Design the levelling foot of a battery cabinet that weighs up to 1,150 kg and stands on four of them on concrete. Each carries 2.8 kN and, when the loaded cabinet is shoved at a friction of 0.5, 1.4 kN sideways at the floor. The foot screws up into a seat tapped M18 x 1.5 over 23 mm; with the foot fully in, the seat's lower face is 97 mm above the floor, so that a pallet truck fits under the base. From there the foot must lower by 25 mm, turned from the side with an 8 mm bar. A lock nut 17.6 mm high is tightened upward against the seat and must come free by half a turn. At the rear corners the cabinet's skin is 22.5 mm from the foot's axis on two sides. We use 4,000 a year.

Sideways force decides this part, not weight. It bends the stem where foot and thread meet, at a neck of 15.7 mm, 80 mm above the floor: 1.41 kN x 80 mm / 380 mm³ plus 15 MPa from weight is about 310 MPa. With the foot 25 mm out, the thread below the lock nut sees about 370 MPa. S235 would yield, so the foot is turned from quenched and tempered 42CrMo4, then zinc plated. The neck has a round bottom of 2.5 mm radius, as a sharp thread relief would concentrate the stress.

- **Body 45 mm across:** it ends flush with the cabinet's skin. Inside its 2.5 mm edge radius, 2.8 kN press on the floor with 2.2 MPa.
- **Body 77.5 mm high:** 1.9 mm remain under the lock nut, and half a turn needs 0.75 mm.
- **Thread up to 142 mm:** lowered by 25 mm, it still has 18 mm of full thread in the seat.
- **Cross hole 9 mm, 26 mm up:** for the bar.

CAD program (OpenSCAD, mm):

```openscad
// Foot.

$fn = 96;

eps = 0.01;

foot_d = 45;
foot_h = 77.5;
foot_edge = 2.5;
foot_hole = 9;
foot_hole_z = 26;
foot_thread = 18;
foot_top = 142;
foot_lead = 2;
foot_neck = 15.7;
foot_neck_r = 2.5;  // round-bottomed thread relief

cove = [foot_neck / 2 + foot_neck_r, foot_h + foot_neck_r];
run_out = acos((foot_thread / 2 - cove.x) / foot_neck_r);  // angle at which the cove meets the thread

// Points of an arc about centre, from angle a to angle b.
function arc(centre, r, a, b) =
    let (n = ceil($fn * abs(b - a) / 360))
    [for (i = [0 : n]) let (t = a + (b - a) * i / n) centre + r * [cos(t), sin(t)]];

module half() {
    polygon(concat(
        [[0, 0]],
        arc([foot_d / 2 - foot_edge, foot_edge], foot_edge, -90, 0),
        arc([foot_d / 2 - foot_edge, foot_h - foot_edge], foot_edge, 0, 90),
        arc(cove, foot_neck_r, 270, run_out),
        [
            [foot_thread / 2, foot_top - foot_lead],
            [foot_thread / 2 - foot_lead, foot_top],
            [0, foot_top]
        ]
    ));
}

module foot() {
    difference() {
        rotate_extrude() half();

        // for the levelling bar
        translate([0, -foot_d / 2 - eps, foot_hole_z])
            rotate([-90, 0, 0])
                cylinder(d = foot_hole, h = foot_d + 2 * eps);
    }
}

foot();
```
